A pull rod drives a robot's knee through a lever on the shin, and this is the pivot between them. The rod's eye is 12 mm thick and holds a full-complement needle bearing without an inner ring: 16 mm bore, 12 mm long. The rod runs 0.2 mm off the lever's face and must not wander off sideways.

The lever is 7075 aluminium, 36 mm thick, and can be bored to suit from the rod's side. There is 3 mm of free room behind it. On the rod's side a cover wall stands 19 mm from the lever's face. The part is fitted from that side before the cover goes on.

The rod pulls with up to 12 kN, over and over, while the joint swings through 135°. Expect 60 pieces a year.

The needles run straight on this part, so its surface must be hard while its core stays tough. That points to 16MnCr5: turned, case-hardened to 60 HRC and 0.8 mm deep on the journal, then ground to 15.99 mm.

The rod's middle is 6.2 mm from the lever's face. Bending there is 12,000 × 6.2 / 402 = 185 MPa, which a solid 16 mm journal bears well.

The 37 mm journal continues 24.6 mm into the lever, so the bore takes the side load and the M12 thread behind it only holds. The threaded end is 13 mm long, the first 3 mm of it a relief, and ends 1.6 mm past the lever, inside the free room. That leaves 8.4 mm of thread in the aluminium. The stud is screwed home with retaining compound in the lever's tapped hole, since the swinging load could otherwise work it loose. None goes on the journal, which passes through the needles on its way in and would leave it there.

A 25 mm head, 4 mm high, keeps the rod on with 0.2 mm of play and clears the cover by 2.6 mm. It has an 8 mm hexagon socket. A 1 mm undercut below the head gives the grinding wheel its run-out.

The model, in build123d:

```python
"""Knee rod stud. Its case-hardened, ground journal is the needles' raceway; stock is what the lathe leaves on it.
z = 0 is the journal's inner end, 24.6 mm inside the lever's face; the head lies toward +z."""

from build123d import *

PITCH = {2: 0.4, 2.5: 0.45, 3: 0.5, 4: 0.7, 5: 0.8, 6: 1, 8: 1.25, 10: 1.5, 12: 1.75}
SNUG = 0.01
BACK = (1, 0, 0)
IN = (0, 1, 0)
UP = (0, 0, 1)
ROD_PIVOT = (16, 37, 12, 13)  # the knee rod's stud: journal, its length, thread, its length with the relief
STUD_HEAD, STUD_KEY, STUD_UNDERCUT = (25, 4), (8, 6), (15.5, 1)


def contour(runs):
    """A face bounded by arcs (start, middle, end) or sharp corners, joined by straight lines."""
    with BuildSketch() as sketch:
        with BuildLine():
            for (a, m, b), (c, _, _) in zip(runs, runs[1:] + runs[:1]):
                if (b - a).length > 1e-4:
                    ThreePointArc(a, m, b)
                if (c - b).length > 1e-4:
                    Line(b, c)
        make_face()
    return sketch.sketch


def hexagon(flats):
    with BuildSketch() as sketch:
        RegularPolygon(flats / 2, 6, major_radius=False)
    return sketch.sketch


def pad(sketch, axis, start, end, mode=Mode.ADD):
    """Extrudes a sketch along X (drawn in y, z), Y (in x, z) or Z (in x, y) from start to end."""
    plane, way = {"X": (Plane.YZ, Vector(BACK)), "Y": (Plane.XZ, Vector(IN)), "Z": (Plane.XY, Vector(UP))}[axis]
    extrude(Pos(way * min(start, end)) * (plane * sketch), abs(end - start), dir=way, mode=mode)


def pocket(sketch, axis, start=-1000, end=1000):
    pad(sketch, axis, start, end, Mode.SUBTRACT)


def turned(steps, mode=Mode.ADD):
    """Revolves a profile of (diameter, z) or (diameter, z, chamfer) about Z."""
    corners, points = [Vector(s[0] / 2, s[1]) for s in steps], []
    for k, (p, step) in enumerate(zip(corners, steps)):
        beside = (corners[k - 1], corners[(k + 1) % len(steps)])
        points += [p + (q - p).normalized() * step[2] for q in beside] if len(step) > 2 else [p]
    revolve(Plane.XZ * contour([(p, p, p) for p in points]), Axis.Z, mode=mode)


stock = 0

(journal, long, d, deep), (head, high), (key, socket), (neck, wide) = ROD_PIVOT, STUD_HEAD, STUD_KEY, STUD_UNDERCUT
across, relief, top = journal - SNUG + 2 * stock, d - 1.4 * PITCH[d], long + high
with BuildPart() as part:
    turned([(0, -deep), (d, -deep, 1), (d, -3), (relief, -3), (relief, 0), (across, 0, 0.8), (across, long - wide), (neck, long - wide), (neck, long), (head, long), (head, top, 0.5),
            (key + 0.2, top, 0.7), (key + 0.2, top - socket - 1.5), (0, top - socket - 1.5)])
    pocket(hexagon(key), "Z", top - socket, top)

result = part.part
```
